This part closes the back of a robotic hand and protects its circuit board. Datum: x from the wrist face to the fingers, y toward the little finger, z out of the palm.

- Fixes to the frame's underside, z = -12.5, at four M2 threads: (3.6, ±16.5), (101.5, 4.5) and (101.5, -13.2).
- Meets the palm shell at z = 2 from x = 0 to 96. The common outline spans y -28 to 28 at the wrist and -41.5 to 46.5 at x = 76.
- Clears a board with screw heads down to z = -18.6, within x 1 to 86 and y -30 to 35. From x = 1 to 8 the board keeps within y ±12, clear of the wrist screws; it spans y -17 to 19 at x = 9, -24 to 28 at x = 32, -29 to 34 at x = 50, and its full width from x = 76. Its underside is at z = -17; the heads, 3 mm across, are at (4.2, 0), (41, 23.5), (41, -17), (75, 23.5) and (75, -12).
- On the thumb's flank, x 9 to 42, squeezes a 1 mm silicone hem to 0.8 mm against a ledge 2.3 mm inside the outline.
- Covers the backs of four knuckles at x = 127.5, 128, 122.5 and 117, index first.
- Leaves the index finger, 16.8 mm wide, free to swing 26° toward the thumb about x = 121.7, y = -24.
- Stays above z = -24.
- Takes knocks, but no finger loads.
- 300 a year.

The hem settles the wall: 2.3 mm to the ledge less 0.8 mm of squeezed silicone leaves 1.5 mm. I keep that thickness on the flanks and the back, let it grow to about 1.8 mm round the corners between them, and mill the shell from aluminium 6061-T6, hollow first, then the outside. At 300 a year this needs no casting die.

The shell is open at the wrist and at the front, so it closes over the frame from behind. Two round bosses, 6.4 mm across, and two blocks at the wrist rise to the frame's underside. The M2 heads sink to z = -15, which leaves 2.5 mm of metal under each head.

The top edge is level at z = 2 as far as x = 96, where the palm shell ends, then slopes down toward the fingers. The front edge follows the staggered knuckles and runs about 9 to 14 mm past them, so their backs stay covered. Beside the index finger the corner is cut off slantwise, from y = -29 back to the flank: the finger's side, swung 26°, passes out through this cut at about x = 130, y = -37.5.

The part in CadQuery (millimetres):

```python
"""Back shell."""

import math
import cadquery as cq

SHELL_T, PARTING_Z, PALM_END = 1.5, 2, 96
PALM_ROWS = [(0, -28, 28, -22, 22, 2.6, 1), (7, -29, 29.5, -21.8, 21.8, 2.8, 1), (14, -30.5, 32, -21.5, 21.4, (3, 3.2), 1), (23, -33, 36.5, -21, 20.8, (3.3, 3.9), 1),
             (35, -36.5, 41.5, -20.6, 20.3, (3.7, 4.5), 1), (47, -39, 44.5, -20.5, 20.2, (4, 5), 1), (60, -40.5, 46, -20.5, 20.2, (4, 5), 1), (76, -41.5, 46.5, -20.5, 20.2, (4.4, 5), 1),
             (96, -41.5, 46.2, -20, 20, (4.4, 5), 0.5), (113, -41, 45, -18.8, 18, (4, 5), -2), (130, -40.5, 43.5, -17.4, 15, (4, 5), -4.5), (141, -40, 42.5, -16.8, 12, (4, 5), -5.5)]
KNUCKLE_EDGE = [(125, -43), (138, -29, 8), (137, -5, 60), (132.5, 24, 60), (128, 47)]
PLATE_Z = (-12.5, -10.5)
WALL_T = 7
BACK_SCREWS, BACK_SCREW_Z = [(3.6, -16.5), (3.6, 16.5), (101.5, 4.5), (101.5, -13.2)], -15


def outline(z, *points):
    """A closed outline at height z through (x, y) or (x, y, corner radius), from a sharp corner."""
    spots = [cq.Vector(*p[:2]) for p in points]
    path = cq.Workplane("XY", origin=(0, 0, z)).moveTo(*points[0])
    for k, p in enumerate(points[1:], 1):
        if len(p) == 2:
            path = path.lineTo(*p)
            continue
        at = spots[k]
        a, b = (spots[k - 1] - at).normalized(), (spots[(k + 1) % len(spots)] - at).normalized()
        half = math.acos(a.dot(b)) / 2
        first, last = at + a * (p[2] / math.tan(half)), at + b * (p[2] / math.tan(half))
        middle = at + (a + b).normalized() * (p[2] / math.sin(half) - p[2])
        path = path.lineTo(first.x, first.y).threePointArc((middle.x, middle.y), (last.x, last.y))
    return path.close()


def upright_holes(d, spots, z0, z1):
    return cq.Workplane("XY", origin=(0, 0, z0)).pushPoints(spots).circle(d / 2).extrude(z1 - z0)


def section(x, y0, y1, z0, z1, n_above, n_below, mid):
    """The outline across x: y0 to y1 wide at height mid, z0 to z1 high. n: 2 an ellipse, 6 nearly square."""
    y, half, edges, count = (y0 + y1) / 2, (y1 - y0) / 2, [], 24 if y1 - y0 > 50 else 12
    for high, power in ((z1 - mid, n_above), (z0 - mid, n_below)):
        turns = [k * math.pi / 400 for k in range(401)]
        rise = [abs(math.sin(t)) ** (2 / power) if 0 < k < 400 else 0 for k, t in enumerate(turns)]
        fine = [cq.Vector(x, y + half * math.copysign(abs(math.cos(t)) ** (2 / power), math.cos(t)), mid + high * r) for t, r in zip(turns, rise)]
        run = [0]
        for a, b in zip(fine, fine[1:]):
            run.append(run[-1] + (b - a).Length)
        points, i = [fine[0]], 0
        for k in range(1, count):
            s = run[-1] * k / count
            while run[i + 1] <= s:
                i += 1
            points.append(fine[i] + (fine[i + 1] - fine[i]) * ((s - run[i]) / (run[i + 1] - run[i])))
        points.append(fine[-1])
        ways = [cq.Vector(0, 0, math.copysign(run[-1] / count, way * high)) for way in (1, -1)]
        edges.append(cq.Edge.makeSpline(points, tangents=ways, parameters=list(range(count + 1)), scale=False))
    return cq.Wire.assembleEdges(edges)


def even(rows, count=20):
    """Rows at even steps, on curves that pass through the given ones and never overshoot them."""
    steps = [math.hypot(b[0] - a[0], max(abs(v - u) for u, v in zip(a[1:5], b[1:5]))) for a, b in zip(rows, rows[1:])]
    rates = [[(v - u) / h for u, v in zip(a, b)] for a, b, h in zip(rows, rows[1:], steps)]
    slopes = [rates[0], *([2 * p * q / (p + q) if p * q > 0 else 0 for p, q in zip(a, b)] for a, b in zip(rates, rates[1:])), rates[-1]]
    out = []
    for i in range(count):
        s, k = i * sum(steps) / (count - 1), 0
        while k < len(steps) - 1 and s > steps[k]:
            s, k = s - steps[k], k + 1
        t, h = s / steps[k], steps[k]
        out.append([(1 + 2 * t) * (1 - t) ** 2 * a + t * (1 - t) ** 2 * h * p + t * t * (3 - 2 * t) * b + t * t * (t - 1) * h * q for a, b, p, q in zip(rows[k], rows[k + 1], slopes[k], slopes[k + 1])])
    return out


def body(rows, wall=0.0, ends=(0, 0)):
    """A smooth solid along x through rows (x, y0, y1, z0, z1, n, mid). With wall: the room inside it, whose ends move in by ends."""
    rows = [(*r[:5], *(r[5] if isinstance(r[5], tuple) else (r[5], r[5])), r[6]) for r in rows]
    if wall:
        near = [(rows[max(k - 1, 0)], rows[min(k + 1, len(rows) - 1)]) for k in range(len(rows))]
        rows = [(r[0], *(r[i] + wall * math.hypot(1, (b[i] - a[i]) / (b[0] - a[0])) * (1 if i % 2 else -1) for i in range(1, 5)), *r[5:]) for r, (a, b) in zip(rows, near)]
    rows = [(rows[0][0] + ends[0], *rows[0][1:]), *rows[1:-1], (rows[-1][0] - ends[1], *rows[-1][1:])]
    return cq.Workplane(obj=cq.Solid.makeLoft([section(*r) for r in even(rows)]))


room = body(PALM_ROWS, SHELL_T, ends=(-1, -1))
for x, y in BACK_SCREWS:
    if x > WALL_T:
        boss = upright_holes(6.4, [(x, y)], -30, PLATE_Z[0])
    else:
        boss = (
            cq.Workplane("XY", origin=((x + 3.2 - 5) / 2, y * 1.4, -30))
            .rect(x + 3.2 + 5, abs(y) * 1.2)
            .extrude(PLATE_Z[0] + 30)
            .edges("|Z")
            .fillet(3)
        )
    room = room.cut(boss)

below_parting = (
    cq.Workplane("XZ")
    .polyline([(-5, -30), (145, -30), (145, -3.5), (PALM_END, PARTING_Z), (-5, PARTING_Z)])
    .close()
    .extrude(60, both=True)
)

knuckles = outline(-30, *KNUCKLE_EDGE, (150, 47), (150, -43)).extrude(40)

result = (
    body(PALM_ROWS)
    .intersect(below_parting)
    .cut(room)
    .cut(knuckles)
    .cut(upright_holes(2.2, BACK_SCREWS, -30, PLATE_Z[0] + 1))
    .cut(upright_holes(4.2, BACK_SCREWS, -30, BACK_SCREW_Z))
)
```
